- Hand lever of an over-centre latch that locks a drone's folding arm. It is worked with gloves, at no more than 30 N.
- Datum: its pivot; x outward along the arm, y toward the arm.
- It turns on two 5 mm pins in ears 30.4 mm apart, and opens by 70°, where it must stop on a floor at y = 11.5.
- A claw link pulls toward a pin at (39, 7). The link hangs on a 5 mm crank pin, 7.5 mm from the pivot, 12° past dead centre when shut. With spring and spacer it needs 22 mm of width.
- Pull: 500 N at rest, up to 1,050 N in flight.
- Shut, it lies along the arm. The arm's skin is at y = 13.5 up to x = 56, then at y = 17, and at y = 15.5 from x = 105. Two things stand out from it, and the shut lever must clear them: the pin's lug, 18 mm wide, from x = 33 to 45 and out to y = 1.5; and a screw head, 7.6 mm across, at x = 51 and out to y = 11.8.
- A strap round the arm should be able to secure it, through a liner 10 mm outside.
- Outdoors, sprayed and washed; 4,000 a year.

With a 7.5 mm crank, a long handle keeps the hand force low: at 125 mm, 15 N already gives 1.9 N m. The lever reaches 133 mm from its pivot and ends in a hooked finger grip that stands off the arm.

I forge it in 6061-T6, since its outline bends several times and would waste much metal if milled from bar. Cheeks, heel, bores and channel are machined, then it is hard anodised.

Near the pivot it is a channel 30 mm wide, which fits the ears with 0.2 mm a side. The 22 mm slot leaves 4 mm cheeks, and at 1,050 N the crank pin presses on them with about 27 MPa. The 2.5 mm web covers the link when shut. Pivot bores are 5.1 mm to run freely; the crank bore is 4.97 mm to grip its pin.

Toward the grip the width steps down to 8 mm. The crook touches the arm's skin at y = 17, just before the raised part, and so sets the shut position. A flat on the heel stops it at 70°.

CAD program (build123d, mm):

```python
"""Latch lever. A channel that covers link and keeper; shut, the crook of its handle lies on the tube."""

import functools
from math import atan2, cos, degrees, radians, sin
from build123d import *

LEAD_IN = 0.5
LEVER_PIVOT, KEEPER, CRANK, OVER_CENTRE = Vector(-14, -37), Vector(25, -30), 7.5, 12
LEVER_OPEN = 70
LATCH_PIN_FIT = 4.97
LATCH_PIN_RUN = 5.1
PIN_LEAD = 0.3
HEEL_FLOOR = -25.5
LEVER_H, LEVER_BACK, LEVER_WEB, LEVER_STOCK = 30, -10, 2.5, 1   # the lever's sizes count from its pivot
LEVER_STEPS = [(38, LEVER_H), (51, 18), (59, 18), (69, 8)]     # x, and the height there
LEVER_PLAN = [(-18, LEVER_BACK), (38, LEVER_BACK), (51, -5.5), (59, -5.5), (68, -2), (85, -2), (93, 3), (115, -12.5), (133, -12.5), (133, -4), (129, -4), (128.5, -8), (117, -8),
              (101, 17), (93, 17), (88, 15.5), (70, 15.5), (61, 11), (20, 11), (16, 8), (-7, 8), (-13, 1)]
LEVER_POCKETS, POCKET_R = [(39, 22, LEVER_BACK + LEVER_WEB), (49.5, 19, -1.5)], 4.5   # end, height and floor
EYE_AT = (78, 7)
EYE_D = 10
SIDES = (-1, 1)
HIGH = (Align.CENTER, Align.CENTER, Align.MAX)


def polar(r, angle):
    return Vector(r * cos(radians(angle)), r * sin(radians(angle)))


def heading(vector):
    return degrees(atan2(vector.Y, vector.X))


def facing(point, direction):
    """A place at the point whose z runs along the direction."""
    return Plane(point, z_dir=direction).location


def outline(points, radius=0, plane=Plane.XY):
    """A polygon with rounded corners."""
    with BuildSketch(plane) as sketch:
        with BuildLine():
            Polyline(*[tuple(p)[:2] for p in points], close=True)
        make_face()
        if radius:
            fillet(sketch.vertices(), radius)
    face = sketch.sketch.face()
    return face if face.normal_at().dot(plane.z_dir) > 0 else -face


def patch(x0, x1, y0, y1, radius=0, plane=Plane.XY):
    return outline([(x0, y0), (x1, y0), (x1, y1), (x0, y1)], radius, plane)


def lead_in(d, size=LEAD_IN):
    """The chamfer at the mouth of a bore that runs toward -z."""
    with BuildPart() as part:
        Cone(d / 2, d / 2 + size, size, align=HIGH)
    return part.part


CRANK_AT = polar(CRANK, heading(LEVER_PIVOT - KEEPER) + OVER_CENTRE)
HEEL = Plane(polar(HEEL_FLOOR - LEVER_PIVOT.Y, 90 + LEVER_OPEN), z_dir=polar(1, 90 + LEVER_OPEN))


@functools.cache
def lever_forging():
    (x0, h0), (x1, h1) = LEVER_STEPS[:2]
    steps = [(2 * x0 - x1, h0 - h1 / 2), *[(x, h / 2) for x, h in LEVER_STEPS[1:]], (150, LEVER_STEPS[-1][1] / 2), (150, LEVER_H)]
    with BuildPart() as part:
        extrude(outline(LEVER_PLAN, 1.8), LEVER_H / 2 + LEVER_STOCK)
        draft(part.faces().filter_by(Plane.XY, reverse=True), Plane.XY, 3)
        extrude(outline(steps, 2, Plane.XZ), 30, both=True, mode=Mode.SUBTRACT)
        mirror(about=Plane.XY)
    return part.part


with BuildPart() as part:
    add(lever_forging())
    for plane in (HEEL, *[Plane((0, 0, up * LEVER_H / 2), z_dir=(0, 0, up)) for up in SIDES]):
        split(bisect_by=plane, keep=Keep.BOTTOM)
    for end, height, floor in LEVER_POCKETS:
        extrude(patch(-30, end, -height / 2, height / 2, POCKET_R, Plane.XZ.offset(-floor)), -30, mode=Mode.SUBTRACT)
    for at, d, height in (((0, 0), LATCH_PIN_RUN, LEVER_H), (CRANK_AT, LATCH_PIN_FIT, LEVER_H), (EYE_AT, EYE_D, LEVER_STEPS[-1][1])):
        with Locations(at):
            Hole(d / 2)
            with Locations(*[facing((0, 0, up * height / 2), (0, 0, up)) for up in SIDES]):
                add(lead_in(d, PIN_LEAD), mode=Mode.SUBTRACT)

result = part.part
```
